An operator looks through this part at the fluid inside a CO2 pressure vessel; a second one lets a lamp's light in.

It sits in a port 27 mm in bore and 14.5 mm deep, and is pushed in from the pressure side. On the port's floor lies a flat plastic ring, 1.5 mm thick with a 15 mm hole, which supports it. Round it goes a soft seal that needs 1.5 mm all round and at least 0.5 mm of depth above the window, to close over its edge.

- Pressure 107 bar at most in service and 180 bar in a proof test, always pressing it onto the ring. Design for 207 bar.
- Clear view through the 15 mm hole.
- Alcohols and liquid CO2, -10 to 50 °C within half an hour.
- Its rim must not cut the seal.
- 80 pieces a year, two in each machine.

Quartz glass suits this: it is clear, it is untouched by alcohol and CO2, and it hardly expands, so quick changes of temperature don't crack it.

The port less 1.5 mm of seal all round gives a diameter of 24 mm. Thickness follows from the design pressure. Treated as a disc supported at its rim, which is worse than the real ring, it sees 1.19 x 20.7 MPa x (12/t)². At t = 12 mm that is 25 MPa, about half of what quartz glass stands in tension. At 8 mm it would be 55 MPa, and it could break. With 12 mm on the ring, 1 mm of the port's depth is left above for the seal's lip.

Both rims are chamfered 0.5 mm. This removes the sharp edge where chips start, lets the window slide into the soft seal without cutting it, and gives the lip something to close over. The disc is cut from rod, ground all over so that it bears flat and seals on its side, and polished.

CAD program (build123d, mm):

```python
"""Window."""

from build123d import *

UP = (0, 0, 1)
ORIGIN = (0, 0, 0)


def at(origin, z=UP, x=None):
    """The place of a piece whose own z and x point along z and x."""
    return Location(Plane(origin, x_dir=x, z_dir=z))


WINDOW_D = 24
WINDOW_T = 12
WINDOW_SEAT = 1.5
WINDOW_EDGE = 0.5


def rod(d, length, start=ORIGIN, along=UP, mode=Mode.ADD):
    with Locations(at(start, along)):
        Cylinder(d / 2, length, align=(Align.CENTER, Align.CENTER, Align.MIN), mode=mode)


with BuildPart() as part:
    rod(WINDOW_D, WINDOW_T, (0, 0, WINDOW_SEAT))
    chamfer(part.edges().filter_by(GeomType.CIRCLE), WINDOW_EDGE)

result = part.part
```
